Each propeller of a folding drone has two loose blades that swing on vertical pins, and this piece provides the pins and closes the propeller from above. Take the rotor axis and the top face of the hub's plate as datum. The blades' eyes are 2.2 thick, 6.2 across and bored 2.45, with centres 6.8 either side of the axis. The hub's plate is 1.3 thick, with holes of 2.25 on the same centres. In its middle a stem, 4.2 across, rises to 1.5 and has a 1.1 mm pilot hole for a 1.4 x 4 tapping screw. At 9,500 rpm each blade pulls outward with about 15 N. The blades must swing freely, and the repair desk must be able to change them. 800,000 a year are wanted.

If the pins hung from this plate alone, 15 N at the middle of an eye, 1.2 mm down, would bend each with 18 N·mm, or about 17 MPa in a 2.2 mm pin. So they are long enough to pass right through the hub's plate, which carries their lower ends. In shear over two sections the load is then only 2 MPa.

Pins and plate are one nylon moulding, tough enough for blade strikes. The plate is 20.2 x 6.6 x 1.7 mm. A central boss stands on the hub's stem and sets the underside at 2.4 mm, which leaves the eyes 0.2 mm of end play however hard the screw is driven.

That single screw holds the propeller together. Its head sits in a well, below the top face, and the 1.1 mm under it leaves 2.9 mm of thread in the hub. The upper edges are rounded by 0.4 mm.

CAD program (OpenSCAD, mm):

```openscad
// Link plate. It carries the blades' pins, whose ends stand out under the hub's plate.
// The rotor axis is z, and the top face of the hub's plate lies at z = 19.4.

$fn = 96;
eps = 0.01;

DRAFT = 0.8;
LEAST_DRAFT = 0.6;
CLEAR = 1.6;
SINK = 3.1;
HUB_STEM_D = 4.2;
HUB_TOP = 20.9;
LINK_Z = [21.8, 23.5];
LINK_W = 6.6;
LINK_SEAT = 22;
PIN_X = 6.8;  // the link's pins pass through the blades and the hub's plate
PIN_D = 2.2;
PIN_END = 17.4;
LINK_DIMPLE = [1.6, 0.15];  // diameter, depth
EDGE_R = 0.4;

function lean(height, draft = DRAFT) = abs(height) * tan(draft);

// A revolve of (radius, height) about the vertical at x, y.
module turned(profile, x = 0, y = 0) {
    translate([x, y, 0]) rotate_extrude() polygon(profile);
}

// Counterbore from outside down to the face under the head, and the clearance hole on to through.
module screw_way(x, y, outside, head, through, sink = SINK, clear = CLEAR) {
    turned([
        [0, outside],
        [sink / 2 + lean(head - outside), outside],
        [sink / 2, head],
        [clear / 2, head],
        [clear / 2, through],
        [0, through]
    ], x, y);
}

// The slot-shaped plate, with its top edge rounded.
module plate() {
    hull()
        for (x = [-PIN_X, PIN_X])
            turned(concat(
                [[0, LINK_Z[0]], [LINK_W / 2, LINK_Z[0]]],
                [for (a = [0 : 7.5 : 90])
                    [LINK_W / 2 - EDGE_R + EDGE_R * cos(a), LINK_Z[1] - EDGE_R + EDGE_R * sin(a)]],
                [[0, LINK_Z[1]]]
            ), x);
}

// The boss that sits on the hub's stem.
module boss() {
    r = (HUB_STEM_D + 0.4) / 2;
    turned([
        [0, LINK_Z[0] + eps],
        [r, LINK_Z[0] + eps],
        [r, LINK_Z[0]],
        [r - lean(HUB_TOP - LINK_Z[0]), HUB_TOP],
        [0, HUB_TOP]
    ]);
}

module pin(x) {
    r = PIN_D / 2;
    root = r + lean(2.4, LEAST_DRAFT);
    turned([
        [0, LINK_Z[0] + eps],
        [root, LINK_Z[0] + eps],
        [root, LINK_Z[0]],
        [r - lean(1.7, LEAST_DRAFT), PIN_END + 0.3],
        [r - 0.3, PIN_END],
        [0, PIN_END]
    ], x);
}

module dimple() {
    h = LINK_DIMPLE[1] + 1;
    translate([-PIN_X, 0, LINK_Z[1] - LINK_DIMPLE[1]])
        cylinder(h = h, r1 = LINK_DIMPLE[0] / 2, r2 = LINK_DIMPLE[0] / 2 + lean(h, 10));
}

difference() {
    union() {
        plate();
        boss();
        for (x = [-PIN_X, PIN_X]) pin(x);
    }
    screw_way(0, 0, LINK_Z[1] + 1, LINK_SEAT, HUB_TOP - 1);
    dimple();
}
```
